Behind a drone's nose electronics, a seal closes the gap between crossbeam, deck and cover, and lets two battery leads through.

Datum: centre line, at the crossbeam's top edge, on its front face.

- The face is flat and 70 mm deep below the datum. A battery socket, 124 mm wide and 29 mm high, continues it upward. The seal is glued to both.
- Side beams stand at ±150 mm.
- The deck's rear edge is 6 mm in front of the face, 38 to 40 mm below the datum. Its side flanges hang to 63 mm below.
- The cover's rear wall lies 1 to 3.5 mm in front of the face. Its lower edge is 1 mm above the datum, with a notch 110 mm wide at the top, which reaches 22 mm above the datum.
- Two 9 mm leads pass at ±48 mm, 13 mm up.
- The cover comes off for service. It must keep out a washing hose.
- 400 a year.

Every edge that meets this seal is thin and only roughly placed, so the seal should be soft enough for them to sink in. Closed-cell foam does that and soaks up no water.

It is 8 mm thick. The deck's edge stands 6 mm from the crossbeam, so it presses 2 mm into the foam, a quarter of the thickness.

The outline follows the opening. It reaches 67 mm down, 4 mm past the deck's flanges. The beams stand 300 mm apart. A seal of just that width wouldn't press on them, and a washing hose could drive water past its ends, so it spans 303 mm, 1.5 mm more at each end. On top it rises 2.5 mm, and in the middle a tab fills the cover's notch to 23.5 mm. Both are 1.5 mm larger than the cover's edges, which bite into the foam as the cover comes down.

The two holes are 7 mm, 2 mm smaller than the leads, so that the foam grips. At 9 mm, the leads' own size, it would only touch them and water could creep in along them. A flat outline like this is cut by laser, with no die to pay for at 400 a year.

CAD program (build123d, mm):

```python
"""Nose back seal. X runs across the drone, Y up and Z back toward the crossbeam; the brief's datum lies at (0, 600, 8)."""

from build123d import *

ARM_Z = 565
FRONT, REAR, LEFT, RIGHT = -1, 1, -1, 1
BEAM_W = 30
BEAM_H = 70
BEAM_Y = 180
BEAM_INNER_Y, BEAM_TOP, BEAM_FOOT = BEAM_Y - BEAM_W, ARM_Z + BEAM_H / 2, ARM_Z - BEAM_H / 2
SOCKET_SIZE = (50, 124, 29)
SOCKET_LEAD_Y = 48
BACK_SEAL_T = 8
SEAL_BITE = 1.5
LEAD_D = {"tie": 9, "plus": 7, "minus": 7, "link": 6, "front atomizer": 5.5, "rear atomizer": 5.5, "signal": 3.5, "sensor": 2.5, "antenna": 2.5}
UP = (0, 0, 1)
ON_FLOOR = (Align.CENTER, Align.CENTER, Align.MIN)


def rod(at, along, d, length, mode=Mode.ADD):
    """A cylinder from a point, in the piece that is being built."""
    with Locations(Plane(at, z_dir=along)):
        Cylinder(d / 2, length, align=ON_FLOOR, mode=mode)


def outline(corners, plane=Plane.XY):
    """A face through corners (x, y) or (x, y, radius)."""
    with BuildSketch() as sketch:
        with BuildLine():
            FilletPolyline(*[c[:2] for c in corners], radius=[c[2] if len(c) > 2 else 0 for c in corners], close=True) if any(len(c) > 2 for c in corners) else Polyline(*corners, close=True)
        make_face()
    face = sketch.sketch.face()
    return plane * (face if face.normal_at().Z > 0 else -face)


LEAD_NOTCH_Y, LEAD_NOTCH_TOP, SOCKET_LEAD_Z = SOCKET_LEAD_Y + 7, BEAM_TOP + 22, BEAM_TOP + 13
BACK_SEAL = {FRONT: (BEAM_INNER_Y + SEAL_BITE, BEAM_FOOT + 3), REAR: (SOCKET_SIZE[1] / 2 + 4, BEAM_TOP - 5)}  # half width and foot


def foam(corners, holes, thickness):
    """A seal cut from sheet, with holes (x, y, diameter) for leads."""
    with BuildPart() as seal:
        extrude(outline(corners), thickness)
        for x, y, d in holes:
            rod((x, y, 0), UP, d, thickness, Mode.SUBTRACT)
    return seal.part


end = FRONT

(y, foot), edge, notch = BACK_SEAL[end], BEAM_TOP + 1 + SEAL_BITE, LEAD_NOTCH_Y + SEAL_BITE
half = [(y, foot, 1), (y, edge, 1), (notch + 1, edge, 1), (notch, LEAD_NOTCH_TOP + SEAL_BITE, 6)]

result = foam([*half, *[(-a, b, r) for a, b, r in half[::-1]]], [(side * SOCKET_LEAD_Y, SOCKET_LEAD_Z, LEAD_D["tie"] - 2) for side in (LEFT, RIGHT)], BACK_SEAL_T)  # the foam grips the leads
```
